On a film drone, the camera's cradle hangs between two upright side plates and is clamped at the chosen tilt. Design the side plate; ideally one piece serves left and right (120 a year).

Datum: x forward from the aircraft's middle, heights above the deck that it stands on, in mm.
- Deck: M3 screws come up through it at x 18, 52 and 92.
- Cradle pivot: an M4 screw at x 28, height 30.5.
- Clamp: a second M4 screw in the cradle, 44 from the pivot and 30° below the lens axis.
- Tilt: 5 to 35° upward, with firm stops and a scale that can be read from outside.
- A plate under the camera lies 7 above the pivot, parallel to the lens, and must clear at every tilt.
- Load on the pair: 60 N downward at x 145, or 7 N m about the pivot.

The plate needs a precise curved slot and threads in its edge, so I mill it from 7075, 6 mm thick. That leaves 1.5 mm each side of an M3 thread.

The foot runs from x 8 to 104, to resist the camera's forward pull. Tipping over the front edge loads the rear screws with only 60 × 41 / 86 = 29 N between the two plates. The threads are 8.5 mm deep.

A 4.2 mm hole takes the pivot screw. The clamp screw runs in a 4.4 mm slot of 44 mm radius, and the slot's ends are the stops at 5 and 35°. Clamping at that radius holds far better than at the pivot alone.

The top edge slopes up toward the front, just under the camera's plate at its lowest tilt, and falls away behind the pivot to clear it at the highest. A window between pivot, slot and foot saves weight.

Ticks every 5° are cut 0.3 mm deep on both faces, so the same piece fits either side.

The part in CadQuery (millimetres):

```python
"""Cheek, the side plate. The scale is on both faces, so one piece serves both sides.

x runs forward from the aircraft's middle, and y up from the ground: the deck's top is at y = 58.5 (FLOAT_TOP)."""

from math import cos, degrees, radians, sin
import cadquery as cq

CORE = {3: 2.5, 4: 3.3}
PLATE_T = 4
FOOT_H = 19
STANDOFF_L = 24
FLOOR_Z = FOOT_H + PLATE_T
ROOF_Z = FLOOR_Z + STANDOFF_L
DECK_Z = ROOF_Z + PLATE_T
CORNER_R = 4
SLEEVE_L = 12
FLOAT_T = 3
DAMPER_T = (SLEEVE_L - FLOAT_T) / 2  # height of the squeezed rubbery dampers that the deck rests on
FLOAT_Z = DECK_Z + DAMPER_T
FLOAT_TOP = FLOAT_Z + FLOAT_T
PIVOT = (28, 89)
TILT_RANGE = (5, 35)
CHEEK_T = 6
CHEEK_SCREWS = (18, 52, 92)
CHEEK_TAP = 8.5
CHEEK_OUTLINE = [(8, FLOAT_TOP), (104, FLOAT_TOP), (104, 63), (82, 98.8), (25, 95.2), (20, 89), (8, 63)]
CHEEK_WINDOW = [(25, 72), (59.5, 72), (64, 90), (40, 88)]
LOCK_R, LOCK_DROP, LOCK_SLOT, PIVOT_BORE = 44, 30, 4.4, 4.2
TICK_R, TICK_L, TICK_W, TICK_DEPTH, TICK_STEP = 51.5, 4, 1.5, 0.3, 5


def at_pivot(z=0):
    return cq.Workplane("XY", origin=(*PIVOT, z))


def polar(radius, angle):
    return radius * cos(radians(angle)), radius * sin(radians(angle))


def lock_slot():
    play = degrees((LOCK_SLOT - PIVOT_BORE) / 2 / LOCK_R)
    start = TILT_RANGE[0] - LOCK_DROP + play
    end = TILT_RANGE[1] - LOCK_DROP - play
    inner, outer = LOCK_R - LOCK_SLOT / 2, LOCK_R + LOCK_SLOT / 2
    return (
        at_pivot()
        .moveTo(*polar(outer, start))
        .threePointArc(polar(outer, (start + end) / 2), polar(outer, end))
        .tangentArcPoint(polar(inner, end), relative=False)
        .threePointArc(polar(inner, (start + end) / 2), polar(inner, start))
        .tangentArcPoint(polar(outer, start), relative=False)
        .close()
        .extrude(CHEEK_T)
    )


def ticks(z):
    swing = TILT_RANGE[1] - TILT_RANGE[0]
    return (
        at_pivot(z)
        .polarArray(TICK_R, TILT_RANGE[0] - LOCK_DROP, swing, swing // TICK_STEP + 1)
        .slot2D(TICK_L, TICK_W)
        .extrude(TICK_DEPTH)
    )


window = cq.Workplane("XY").polyline(CHEEK_WINDOW).close().extrude(CHEEK_T).edges("|Z").fillet(3.2)

cheek = (
    cq.Workplane("XY")
    .polyline(CHEEK_OUTLINE)
    .close()
    .extrude(CHEEK_T)
    .edges("|Z")
    .filter(lambda e: e.Center().y > FLOAT_TOP + 1)
    .fillet(CORNER_R)
    .cut(window)
    .cut(lock_slot())
    .cut(at_pivot().circle(PIVOT_BORE / 2).extrude(CHEEK_T))
    .cut(ticks(0))
    .cut(ticks(CHEEK_T - TICK_DEPTH))
)

screws = [(x, 0) for x in CHEEK_SCREWS]
cheek = (
    cheek.copyWorkplane(cq.Workplane("XZ", origin=(0, FLOAT_TOP, CHEEK_T / 2)))
    .pushPoints(screws)
    .hole(3, CHEEK_TAP)
    .pushPoints(screws)
    .hole(CORE[3], CHEEK_TAP + 1.5)
)

result = cheek
```
